Drone propeller blades that fold need a pivot that stays free while everything round it is bolted tight. Each blade's eye has an 8.2 mm bore and is 6 mm thick. It lies between an aluminium hub and a 2 mm aluminium strap, with two 0.5 mm nylon washers and a spring washer that works at 0.7 mm. Hub and strap each have a 6 mm hole, 2 mm deep, on the pivot's axis, and an M4 bolt runs through the lot. At full speed the blade pulls sideways with about 2 kN. The pivot must hold hub and strap at the right distance for the spring. Spray and dust reach it, and we use 12,000 a year.

The stack adds up to 6 + 2 × 0.5 + 0.7 = 7.7 mm, so the bush's middle is 7.7 mm long and 8 mm across. The bolt clamps hub, bush and strap solid, and the spring alone sets the blade's friction.

Spigots of 5.94 mm at both ends enter the 6 mm holes and carry the pull, so it doesn't rest on the bolt's thread. They are 1.8 mm long in 2 mm seats, which lets the shoulders seat first. The hub's side takes slightly over half the load, about 1.07 kN. Over the spigot's 14.5 mm² section that is 74 MPa in shear, well within 303 stainless.

The bore is 4.1 mm for the M4 bolt. At this number the piece is turned and drilled from bar in one chucking, and the parting tool cuts the far spigot.

The part in build123d (millimetres):

```python
"""Blade bush."""

from build123d import *

HUB_BAR = 10
SHIM = 0.5
WAVE_GAP = 0.7
ROOT_T = 6
BUSH_D, BUSH_SPIGOT, BUSH_SEAT = 8, 6, 2  # the bush is let into hub and strap, and the bolt clamps the three solid
HUB_TOP = HUB_BAR + 2 * SHIM + ROOT_T + WAVE_GAP


def outline(points, plane=Plane.XY, radius=0):
    """A polygon on a plane, with its corners rounded."""
    with BuildSketch(plane) as s:
        Polygon(*points, align=None)
        if radius:
            fillet(s.vertices(), radius)
    return s.sketch


def turned(points, plane=Plane.XY, mode=Mode.ADD):
    """Revolves a half section of (radius, height) about the plane's normal."""
    section = outline(points, Plane(plane.origin, x_dir=plane.x_dir, z_dir=-plane.y_dir))
    revolve(section, Axis(plane.origin, plane.z_dir), mode=mode)


BOLT_BORE = 4.1
BUSH_L, SPIGOT_R, SPIGOT_L = HUB_TOP - HUB_BAR, BUSH_SPIGOT / 2 - 0.03, BUSH_SEAT - 0.2
BUSH_END = [(SPIGOT_R, -SPIGOT_L), (SPIGOT_R, 0), (BUSH_D / 2, 0)]
outside = [*BUSH_END, *[(r, BUSH_L - z) for r, z in reversed(BUSH_END)]]
bore = BOLT_BORE

with BuildPart() as p:
    turned([(bore / 2, outside[0][1]), *outside, (bore / 2, outside[-1][1])])

result = p.part
```
